An idler gear in a robot's wrist passes torque between two equal gears that stand in line with it. It turns on a fixed pin, supported at one end only, in the wall of an iron housing.

Datum: a milled spot face, 24 mm across, round the pin's hole. Outward is positive.

- Hole: reamed 12 mm, through the wall to −20 mm. At −22 mm another casting sweeps past, so nothing may stand out there.
- Ball bearing in the gear: 15 x 35 x 11 mm, from +7 to +18 mm. The face of its inner ring is about 21 mm across.
- A cover closes the room at +22 mm.

The gear's two neighbours push it the same way, with 1.0 kN in steady work and up to 2.4 kN at peak, in either direction. The gear must come off for service while the pin stays. 3,000 a year, in grease.

The pin is a short cantilever under a reversing load, and its hole allows only 12 mm. The load acts at the bearing's middle, 12.5 mm from the spot face, so 2.4 kN gives 30 N m there. On a 12 mm section that is about 175 MPa. Tempered 42CrMo4, which yields at about 750 MPa, bears a single such load with a good margin, and the pin is turned from bar.

But the load reverses, so fatigue sets the shape. A sharp corner between root and collar would about double the stress, to some 365 MPa, against a fatigue limit of about 400 MPa for a turned surface. That leaves almost no margin at peak, so this corner has a 1 mm radius, which brings the stress there down to about 285 MPa. The housing's designer is asked for a 1.2 mm chamfer on the hole's rim to clear it; without that the collar wouldn't seat.

The hole then grips the root 1.2 mm deeper, 13.7 mm from the load, where 2.4 kN gives 33 N m, or about 195 MPa. The edge of a press fit can double that too, to some 390 MPa. So root and radius are rolled to size after turning, which raises the fatigue limit there by about half, to some 600 MPa.

The root is 0.03 mm oversize and pressed into the hole. It ends 1 mm short of the wall's far side, clear of the casting that sweeps past.

A 19 mm collar, 7 mm long, seats on the spot face, which sets the depth of the press. Its other side is the shoulder for the bearing, low enough to touch only the inner ring.

Beyond it the pin is 15 mm across, with a circlip groove just past the bearing. Taking off that ring frees the gear and its bearing together. The pin's end stops 0.5 mm short of the cover, so if the press fit ever loosened, the pin couldn't walk out.

The model, in build123d:

```python
"""Idler pin, along z with outward up. The spot face, the brief's datum, lies at z = 82."""

import math
from collections import namedtuple
from functools import cache
from build123d import *

LEAD = 0.5  # lead-in chamfer of bores, spigots and shaft ends
SPOT_FACE = 2
Circlip = namedtuple("Circlip", "thickness groove slot rim lug hole wide gap grams")
CIRCLIPS = {  # DIN 471, by shaft
    15: Circlip(1, 14.3, 1.1, 2.2, 3.6, 1.7, 3.4, 3.3, 0.7), 25: Circlip(1.2, 23.9, 1.3, 3, 4.4, 2, 4, 4, 1.9), 35: Circlip(1.5, 33, 1.6, 3.9, 5.6, 2.5, 5, 5, 4),
    40: Circlip(1.75, 37.5, 1.85, 4.4, 6, 2.5, 5, 5.6, 6), 55: Circlip(2, 52, 2.15, 5.4, 7.2, 2.5, 5, 6.6, 11.4),
}
BORE_CIRCLIPS = {28: Circlip(1.2, 29.4, 1.3, 2.9, 4.8, 2, 4.4, 5.8, 1.8), 35: Circlip(1.5, 37, 1.6, 3.4, 5.4, 2.5, 5, 7.4, 3.5)}  # DIN 472, by bore
Gear = namedtuple("Gear", "module teeth")
SPLINES = {15: Gear(0.5, 28), 35: Gear(0.5, 68), 55: Gear(1, 53)}  # involute, 20 degrees, by shaft
SPLINE_PLAY, SPLINE_TIP = 0.03, 0.2  # off the shaft's teeth, and off the tips' diameter
LEG_Y = (62, 104)
LEG_FLOOR = 84


def on_z(z, x=0, y=0, way=1):
    """A plane square to z; its own x is the piece's x."""
    return Plane((x, y, z), x_dir=(1, 0, 0), z_dir=(0, 0, way))


def polar(r, angle):
    return r * math.cos(math.radians(angle)), r * math.sin(math.radians(angle))


Turned = namedtuple("Turned", "outside inside grooves bore_grooves", defaults=[(), (), ()])
Splined = namedtuple("Splined", "d start end")


def outline(points):
    """A polygon; a third number rounds that corner."""
    with BuildSketch() as shape:
        with BuildLine():
            Polyline(*[p[:2] for p in points], close=True)
        make_face()
        for u, v, radius in (p for p in points if any(p[2:])):
            fillet(shape.vertices().sort_by_distance((u, v, 0))[0], radius)
    return shape.sketch


def slab(plane, shape, height, edge=0, taper=0):
    """A sketch or outline raised from a plane, with its rims rounded."""
    with BuildPart() as solid:
        with BuildSketch(plane):
            add(outline(shape) if isinstance(shape, list) else shape)
        extrude(amount=height, taper=taper)
        if edge:
            rims = solid.edges().group_by(Axis(plane.origin, plane.z_dir))
            fillet(rims[0] + rims[-1], edge)
    return solid.part


def contour(steps, side):
    """(radius, z) along steps, with a lead-in at both ends; side is 1 outside and -1 in a bore."""
    points = [(d / 2, z) for d, start, end in steps for z in (start, end)]
    (r0, z0), (r1, z1) = points[0], points[-1]
    return [(r0 - side * LEAD, z0), (r0, z0 + LEAD), *points[1:-1], (r1, z1 - LEAD), (r1 - side * LEAD, z1)]


def spline_of(d):
    return SPLINES[min(SPLINES, key=lambda size: abs(size - d))]


def spline_flanks(gear, play, heights=(-1.25, 0)):
    """Points along each flank in turn, round a spline that has a tooth on +x."""
    side = flank(*gear, play, (*heights, 1 - SPLINE_TIP / 4 / gear.module))
    return [[polar(r, 360 * k / gear.teeth - way * half) for r, half in side[::way]] for k in range(gear.teeth) for way in (1, -1)]


@cache
def spline_section(gear, play=0):
    flanks = spline_flanks(gear, play)
    with BuildSketch() as section:
        with BuildLine():
            for points, following in zip(flanks, flanks[1:] + flanks[:1]):
                ThreePointArc(*points)
                Line(points[-1], following[0])
        make_face()
    return section.sketch


def flank(module, teeth, backlash, heights=(-0.9, -0.5, 0, 0.5, 1.1)):
    """(radius, half angle of the tooth) up an involute of 20 degrees, at heights in modules over the pitch circle."""
    pitch, pressure = module * teeth / 2, math.radians(20)
    base = pitch * math.cos(pressure)
    half = (math.pi * module / 2 - backlash) / (2 * pitch) + math.tan(pressure) - pressure
    radii = [pitch + module * k for k in heights]
    rolls = [math.acos(min(base / r, 1)) for r in radii]
    return [(r, math.degrees(half - math.tan(a) + a)) for r, a in zip(radii, rolls)]


IDLER_SEAT = 12
ROOT_ROUND = 1  # between root and collar, rolled with the root; a chamfer of 1.2 on the hole's rim clears it
IDLER_BEARING_Y = (89, 100)
IDLER_PIN = Turned([(IDLER_SEAT + 0.03, 63, LEG_FLOOR - SPOT_FACE), (19, LEG_FLOOR - SPOT_FACE, IDLER_BEARING_Y[0]), (15, IDLER_BEARING_Y[0], LEG_Y[1] - 0.5)],
                   grooves=[(15, IDLER_BEARING_Y[1])])  # the cover keeps it in
sizes = IDLER_PIN

outside = contour(sizes.outside, 1)
outside[2] = (*outside[2], ROOT_ROUND)  # the corner under the collar
inside = contour(sizes.inside, -1) if sizes.inside else [(0, outside[0][1]), (0, outside[-1][1])]
with BuildPart() as shaft:
    revolve(Plane.XZ * outline(outside + inside[::-1]), Axis.Z)
    for d, z in sizes.grooves:
        with BuildSketch(on_z(z)):
            Circle(d / 2 + 1)
            Circle(CIRCLIPS[d].groove / 2, mode=Mode.SUBTRACT)
        extrude(amount=CIRCLIPS[d].slot, mode=Mode.SUBTRACT)
    for d, z in sizes.bore_grooves:
        with BuildSketch(on_z(z)):
            Circle(BORE_CIRCLIPS[d].groove / 2)
        extrude(amount=BORE_CIRCLIPS[d].slot, mode=Mode.SUBTRACT)
    for d, start, end in (step for step in sizes.outside if isinstance(step, Splined)):
        with BuildSketch(on_z(start)):
            Circle(d / 2 + 1)
            add(spline_section(spline_of(d), SPLINE_PLAY), mode=Mode.SUBTRACT)
        extrude(amount=end - start, mode=Mode.SUBTRACT)
    for d, start, end in (step for step in sizes.inside if isinstance(step, Splined)):
        add(slab(on_z(start), spline_section(spline_of(d)), end - start), mode=Mode.SUBTRACT)

result = shaft.part
```
